This board is the work surface of a desk tray and also ties the tray to its legs. Take the middle of its back edge as datum, x forward and y sideways. End panels close it at y = ±802. A lid apron passes at x = 592 and must not touch. Two walls are glued on top, 18 mm thick at x = 0 to 18 and 25 mm thick at x = 82 to 107.

Underneath, each leg frame takes four M6 bolts, 70, 230, 390 and 550 mm along a line that starts at (36, ±468) and runs forward and outward at 30° to x. Plates to the next desk bolt on at (50, ±640), also M6. A mains cord leaves through a 40 mm grommet at (57, 140). The surface carries 400 N indoors, and its upper face is on show. We need 4,000 a year.

The board has to span 1.6 m, look finished on top and hold threads from below. I use 18 mm plywood, edged with ash and veneered, then stained and lacquered. With 400 N at mid-span shared over the full width, 160 N m over 31,900 mm³ is 5 MPa. Sag at the free front edge should be measured.

It is 1,604 x 590 mm, which leaves 2 mm to the apron. The front edges are eased 1 mm.

Ten 8.5 mm holes take screw-in M6 inserts. They are 14 mm deep, so 4 mm of board stays above them and the work face is unbroken. Walls and end panels are located by 8 mm dowels: eight holes 12 mm deep in the upper face, and four 20 mm deep in each end. The grommet hole goes right through. All of it is routing and boring on flat stock.

The part in CadQuery (millimetres):

```python
"""Floor."""

import cadquery as cq

LENGTH = 1640
DEPTH = 610
BOARD = 18
EASE = 1
APRON_GAP = 2
STRIP_W = 98
TRAY_D = DEPTH - BOARD - APRON_GAP
TRAY_L = LENGTH - 2 * BOARD
WALL_X = (BOARD / 2, STRIP_W - 8)  # the walls' dowels
DOWEL_D = 8
DOWEL_IN_FACE = 12
DOWEL_IN_EDGE = 20
WALL_DOWEL_Y, FLOOR_DOWEL_X = (-660, -220, 220, 660), (50, 215, 380, 545)
INSERT_HOLE = 8.5
INSERT_DEPTH = 14
GROMMET_AT = (57, 140)
GROMMET_D = 40
LOOP_AT = (36, 468)
LOOP_ANGLE = 30
LEG_BOLT_X = (70, 230, 390, 550)
CLAMP_X = 50
CLAMP_Y = 640
SIDES = (-1, 1)
LOOPS = {s: cq.Location((LOOP_AT[0], s * LOOP_AT[1], 0), (0, 0, 1), s * LOOP_ANGLE) for s in SIDES}
INSERT_AT = [(LOOPS[s] * cq.Location((x, 0, 0))).toTuple()[0][:2] for s in SIDES for x in LEG_BOLT_X]
INSERT_AT += [(CLAMP_X, s * CLAMP_Y) for s in SIDES]

floor = (
    cq.Workplane("XY")
    .box(TRAY_D, TRAY_L, BOARD, centered=(False, True, False))
    .edges("|Y and >X")
    .chamfer(EASE)
    .faces(">Z")
    .workplane(origin=(0, 0, 0))
    .pushPoints([(x, y) for x in WALL_X for y in WALL_DOWEL_Y])
    .hole(DOWEL_D, DOWEL_IN_FACE)
    .pushPoints([GROMMET_AT])
    .hole(GROMMET_D)
)

for s in SIDES:
    dowels = (
        cq.Workplane("XZ", origin=(0, s * TRAY_L / 2, 0))
        .pushPoints([(x, BOARD / 2) for x in FLOOR_DOWEL_X])
        .circle(DOWEL_D / 2)
        .extrude(s * DOWEL_IN_EDGE)
    )
    floor = floor.cut(dowels)

inserts = cq.Workplane("XY").pushPoints(INSERT_AT).circle(INSERT_HOLE / 2).extrude(INSERT_DEPTH)
floor = floor.cut(inserts)

result = floor
```
